Lower half of a worm gearbox that turns a robot's mop. Datum: mop axis, z from the floor; the upper half meets it at z 42.
- Motor and worm lie along y at x 20, z 42. Motor: 27.7 × 32.6, front at y −19.5, 6 × 4 vent underneath at y −44.5. It must breathe and not turn.
- Worm bearing 10 × 4, from y 9.5; thrust 38 N toward +y.
- Worm wheel: 33.6 across, 5 high, at z 42. Its bush, 16 × 4, starts at z 33.5.
- Spindle: 14 thick up to z 23.5, stopped after rising 2; an 11.4 spring stands on it.
- Lip seal 18 × 3, from z 13.
- Screw posts at z 39.6: (4, 24), (−21, 12), (−1, −44), (40.5, −30).
- Chassis floor at z 24.4, with a 22.4 hole on the mop axis.
- Grease inside, water below; 200,000 a year.

Splitting the box through the worm's axis lets motor, worm and bearing be laid in from above, and the two halves clamp them. Each seat here is half a trough, open upward, so the injection mould needs no side cores.

Glass-filled nylon keeps the gears' distance under load and stands grease. The thrust of 38 N presses the bearing on a 2.7 mm end wall; over both halves that is about 1 MPa. Two thin keys, 1 × 3.8 mm, at the sides of the motor's vent stop it from turning, and windows between and ahead of them let air in.

A sleeve, 21.6 mm thick at its root, reaches down through the chassis to z 13. From below it holds the lip seal, then gives the spindle about 0.5 mm of play. A ring at z 25.5 stops the spindle's rise, and its 12.4 mm hole lets the spring through. The bush sits above. Four ears, 2.4 mm thick, rest on the posts, so the same screws close the box and fix it.

CAD program (CadQuery, mm):

```python
"""Left mop case."""

import math
import cadquery as cq

DRAFT, PIN_DRAFT = 0.6, 0.5
TIGHT = 0.04  # press fits, on the diameter; in plastics they are knurled, grooved or shut in
MEDIUM_CLEAR = 3.2
COARSE = 0.8
CAN_D = 27.7
SHORT_CAN = 32.6
CAN_VENT = (6, 4, -25)
WORM_Z = 42
WORM_D = 8
WORM_TEETH = 40
WORM_X = (WORM_D + COARSE * WORM_TEETH) / 2
WORM_TIP = 13.5
WORM_SHOULDER, WORM_BEARING = (4.6, 9.5), (3, 10, 4)  # 623; the pads turn so that the worm's thrust goes into it, not into the motor
MOP_MOTOR_Y = -19.5
MOP_SCREWS = [(4, 24), (-21, 12), (-1, -44), (40.5, -30)]
MOP_EAR = 2.4
MOP_UP = 2
BARREL_D = 14
BARREL_Z = (8.5, 23.5)
BUSH_Z, BUSH = (33.5, 46.5), (12, 16, 4)
SEAL_Z, MOP_SLEEVE_D = 13, 21.6


def rect(x0, x1, y0, y1, start, end, r=0, draft=DRAFT):
    """A block from start to end along Z; it narrows toward end by the draft."""
    sketch = cq.Sketch().rect(x1 - x0, y1 - y0)
    if r:
        sketch = sketch.vertices().fillet(r)
    return (
        cq.Workplane("XY", origin=((x0 + x1) / 2, (y0 + y1) / 2, start))
        .placeSketch(sketch)
        .extrude(end - start, taper=draft)
    )


def box(wide, high, x, y, start, end, r=0, draft=DRAFT):
    return rect(x - wide / 2, x + wide / 2, y - high / 2, y + high / 2, start, end, r, draft)


def disc(d, start, end, draft=DRAFT):
    return cq.Workplane("XY", origin=(0, 0, start)).circle(d / 2).extrude(end - start, taper=draft)


def lead_in(d, mouth, way, size=0.4):
    """Chamfer on the mouth of a hole that runs up (1) or down (-1) from there."""
    return disc(d + 2 * size, mouth, mouth + way * (size + 0.2), 45)


def trough(radius, start, end):
    """Half a barrel along the worm's axis, below it, with draft on its flanks and ends."""
    angle = math.radians(4)
    x, z = radius * math.cos(angle), -radius * math.sin(angle)
    edge = radius / math.cos(angle)
    return (
        cq.Workplane("XZ", origin=(WORM_X, end + 1, WORM_Z))
        .moveTo(edge, 0)
        .lineTo(x, z)
        .threePointArc((0, -radius), (-x, z))
        .lineTo(-edge, 0)
        .close()
        .extrude(end - start + 2)
        .intersect(rect(-10, 50, start, end, WORM_Z + 1, WORM_Z - 20))
    )


def mop_shell():
    """The lower half of the worm gearbox; the two clamp the motor's can and the worm's bearing between them. It is filled with grease."""
    back, seat = MOP_MOTOR_Y - SHORT_CAN, WORM_SHOULDER[1]
    shell = (
        disc(40, WORM_Z, WORM_Z - 8.5)
        .union(rect(8, WORM_X + 7.4, -19, WORM_TIP + 2.8, WORM_Z, WORM_Z - 8.5, 2))
        .union(trough(CAN_D / 2 + 2, back - 2.4, MOP_MOTOR_Y + 2.2))
    )
    for x, y in MOP_SCREWS:
        u, v = (0.7 * x, 0.7 * y) if y > 0 else (WORM_X, y)
        shell = shell.union(
            cq.Workplane("XY", origin=((x + u) / 2, (y + v) / 2, WORM_Z))
            .slot2D(math.hypot(u - x, v - y) + 8, 8, math.degrees(math.atan2(v - y, u - x)))
            .extrude(-MOP_EAR)
        )
    shell = (
        shell.cut(disc(35.8, WORM_Z, WORM_Z - 6.3))
        .cut(rect(10, WORM_X + 5.4, -17.3, seat - 0.4, WORM_Z, WORM_Z - 6.3, 1))
        .cut(trough(CAN_D / 2, back - 0.2, MOP_MOTOR_Y + 0.2))
        .cut(trough(5.2, MOP_MOTOR_Y - 1, -16))
        .cut(trough(10.6, back - 4, back + 1))
        .cut(trough(WORM_BEARING[1] / 2, seat - 1, WORM_TIP + 0.08))
        .cut(trough(3.6, seat, WORM_TIP + 0.8))
    )
    # Two thin keys in the can's vent keep it from turning; windows leave the vent and the can open to the air
    vent = MOP_MOTOR_Y + CAN_VENT[2]
    low, high = WORM_Z - (CAN_D / 2 + 3), WORM_Z - 8
    return (
        shell.union(
            box(CAN_VENT[0] - 0.2, CAN_VENT[1] - 0.2, WORM_X, vent,
                WORM_Z - (CAN_D / 2 + 0.6), WORM_Z - (CAN_D / 2 - 1.8), draft=0)
        )
        .cut(box(CAN_VENT[0] - 2.2, CAN_VENT[1] + 3, WORM_X, vent, low, high))
        .cut(box(16, 13, WORM_X, MOP_MOTOR_Y - 11, low, high, 2))
        .cut(
            cq.Workplane("XY", origin=(0, 0, WORM_Z))
            .pushPoints(MOP_SCREWS)
            .circle(MEDIUM_CLEAR / 2)
            .extrude(-MOP_EAR)
        )
    )


def make_left_mop_case():
    bush_top = BUSH_Z[0] + BUSH[2]
    return (
        mop_shell()
        .union(disc(MOP_SLEEVE_D, WORM_Z - 8, SEAL_Z))
        .union(disc(20, WORM_Z - 7, bush_top, 0))
        .cut(disc(BUSH[1] - TIGHT / 2, bush_top, BUSH_Z[0], PIN_DRAFT))
        .cut(lead_in(BUSH[1], bush_top, -1))
        .cut(disc(15, BUSH_Z[0], BARREL_Z[1] + MOP_UP + 1.6))
        .cut(disc(12.4, SEAL_Z, BUSH_Z[0], 0))
        .cut(disc(BARREL_D + 0.6, SEAL_Z, BARREL_Z[1] + MOP_UP))
        .cut(disc(17.8, SEAL_Z, SEAL_Z + 3, PIN_DRAFT))
        .cut(lead_in(17.8, SEAL_Z, 1))
    )


result = make_left_mop_case()
```
